We need a distance piece for M6 studs that also carries earth current. Six of them hold a galvanised mounting panel off the back of a steel switchboard; two more hold a copper earth bar off that panel.

In every place the gap between the piece's two seats is 10 mm and the stud passes through the middle. On the back of the box, the piece seats on a bare steel stud flange 13 mm across. The panel's holes are 8 mm, so only metal outside that circle bears. Nuts are tightened to 5 N m, which clamps each joint with about 4.2 kN. Contact must stay metal to metal for the life of the board, in dry indoor air. Production takes 3,200 a year.

The piece has to conduct, stay clean and not crush, so it is a plain bush of free-cutting brass C360. It is turned and drilled from bar and left bare, since any coating would lie in the earth path.

Length is the 10 mm gap. The bore is 6.6 mm, so it slips over an M6 thread.

The outside diameter decides the contact. At 12 mm it stays within the 13 mm stud flange and still overlaps the panel's 8 mm hole. With 0.3 mm broken off the outer edge, the ring that bears is 8 to 11.4 mm, or 52 mm². Under 4.2 kN that is 80 MPa, firm enough for a good joint and moderate for brass. The broken outer edges also keep burrs there from holding the faces apart. A drilling burr at a sharp bore edge would land on the stud flange, so both ends of the bore are broken by 0.3 mm too. That opens them to 7.2 mm, still inside the panel's 8 mm hole, so the 52 mm² stands.

The part in FreeCAD (millimetres):

```python
"""Spacer."""

import FreeCAD as App
import Part
from FreeCAD import Vector

EDGE = 0.3  # broken edges of round pieces
CLEAR = {4: 4.5, 5: 5.5, 6: 6.6, 8: 9, 10: 11}  # clearance holes by thread
SPACER_D, SPACER_LENGTH = 12, 10
bore = CLEAR[6]
outside = SPACER_D
length = SPACER_LENGTH
edge = EDGE

tube = Part.makeCylinder(outside / 2, length)
tube = tube.cut(Part.makeCylinder(bore / 2, length + 2, Vector(0, 0, -1)))
# After the bore, so that its edges are broken too
tube = tube.makeChamfer(edge, [e for e in tube.Edges if isinstance(e.Curve, Part.Circle)])

result = tube
Part.show(result)
```
